The steering servo sits high on the nose of a rock crawler, where it meets rocks first. This guard shields its front and top edge. Heights run from the top of the servo's ears; y runs to the rear from the servo's middle.

- Servo case: up to 41 mm long and 20.2 mm wide, rising to 16.4 mm. It is lowered onto its mount from above, with the guard already on its ears.
- Four M3 screws come up through the ears, 48 mm apart along the case and 10.2 mm apart across it. They end in lock nuts, 5.5 mm across flats.
- A frontal knock of about 70 N must not bend the guard out of shape.
- Drivers take it off with the servo.
- Mud and splashes.
- 100 a year.

One bent sheet does the job: a foot clamped on the ears and a face in front. I laser-cut it from 2 mm 5052-H32, which takes a tight bend without cracking.

The foot is 60 mm wide and has a 41.5 mm slot, open to the rear, that straddles the case. Four 3.2 mm holes put it under the servo's own nuts, so it needs no screws of its own. A strip 7.7 mm deep joins the two legs in front of the case.

The bend has a 2 mm inside radius and turns through 130 degrees, so the face leans back 40 degrees over the servo. Its inner side passes about 0.2 mm from the case's top front edge. A knock closes that gap, and then the servo props the face, which spares the bend. The face runs 24.5 mm up from the bend and ends about 25 mm above the ears, higher than the case. It has no hole, as nothing is fastened to it. A 3 mm hole low on the face, with its edge only 1.5 mm from the bend, would be pulled oval if laser-cut, or have to be drilled after bending.

CAD program (OpenSCAD, mm):

```openscad
// Servo plate. The foot lies on the servo's ears; the face leans back over the servo, which props it under a knock. The origin is where the bend starts.

$fn = 96;
eps = 0.01;

M3_CLEAR = 3.2;
TUBE_HOLE = 5.1;  // the screws lie this far in front of and behind the servo's middle
BRACKET_X = 49;
SERVO = [40.5, 20.2, 25.4];
SERVO_HOLES = [48, 10];
SERVO_X = BRACKET_X - SERVO_HOLES[0] / 2;
POST_X = BRACKET_X - SERVO_HOLES[0];
SERVO_ROOM = 41.5;
SERVO_SCREWS = [for (x = [POST_X, BRACKET_X], y = [TUBE_HOLE, -TUBE_HOLE]) [x, y]];
GUARD_X = [-6.5, 53.5];
GUARD_T = 2;
GUARD_R = 2;
GUARD_ANGLE = 130;
GUARD_FOOT = [-18.2, 9.5];
GUARD_RISE = 24.5;

GUARD_NOTCH = [[SERVO_X - SERVO_ROOM / 2, SERVO_X + SERVO_ROOM / 2], -SERVO[1] / 2 - 0.4];
GUARD_SCREWS = [for (p = SERVO_SCREWS) [p[0], p[1] - GUARD_FOOT[0]]];
GUARD_DEPTH = GUARD_FOOT[1] - GUARD_FOOT[0];
GUARD_CORNER = 2.5;
GUARD_BEND = [GUARD_X[0] + GUARD_CORNER, GUARD_X[1] - GUARD_CORNER];

function polar(r, degrees, at = [0, 0]) = at + r * [cos(degrees), sin(degrees)];

// One side of the bent sheet, with a short straight run into the flat at each end.
function bend_side(r, centre, angle, steps = 52) = concat(
    [[eps, centre[1] - r]],
    [for (i = [0:steps]) polar(r, -90 - angle * i / steps, centre)],
    [polar(r, -90 - angle, centre) + polar(eps, 180 - angle)]
);

function reversed(points) = [for (i = [len(points) - 1:-1:0]) points[i]];

module panel(xs, ys, corner) {
    translate([xs[0], ys[0]])
        offset(r = corner)
            offset(delta = -corner)
                square([xs[1] - xs[0], ys[1] - ys[0]]);
}

module holes(places, d, low, high) {
    for (p = places)
        translate([p[0], p[1], low - eps])
            cylinder(d = d, h = high - low + 2 * eps);
}

module bend(xs, radius, thickness, angle) {
    centre = [0, radius + thickness];
    translate([xs[0], 0, 0])
        rotate([90, 0, 90])
            linear_extrude(xs[1] - xs[0])
                polygon(concat(
                    bend_side(radius + thickness, centre, angle),
                    reversed(bend_side(radius, centre, angle))
                ));
}

// Turns a flange that lies flat along -y up about the bend's axis.
module bent_up(radius, thickness, angle) {
    translate([0, 0, radius + thickness])
        rotate([-angle, 0, 0])
            translate([0, 0, -radius - thickness])
                children();
}

module foot() {
    difference() {
        linear_extrude(GUARD_T)
            panel(GUARD_X, [0, GUARD_DEPTH], GUARD_CORNER);
        translate([0, 0, -eps])
            linear_extrude(GUARD_T + 2 * eps)
                panel(GUARD_NOTCH[0], [GUARD_NOTCH[1] - GUARD_FOOT[0], 2 * GUARD_DEPTH], 1);
        holes(GUARD_SCREWS, M3_CLEAR, 0, GUARD_T);
    }
}

module face() {
    bent_up(GUARD_R, GUARD_T, GUARD_ANGLE)
        linear_extrude(GUARD_T)
            panel(GUARD_X, [-GUARD_RISE, 0], GUARD_CORNER);
}

union() {
    foot();
    bend(GUARD_BEND, GUARD_R, GUARD_T, GUARD_ANGLE);
    face();
}
```
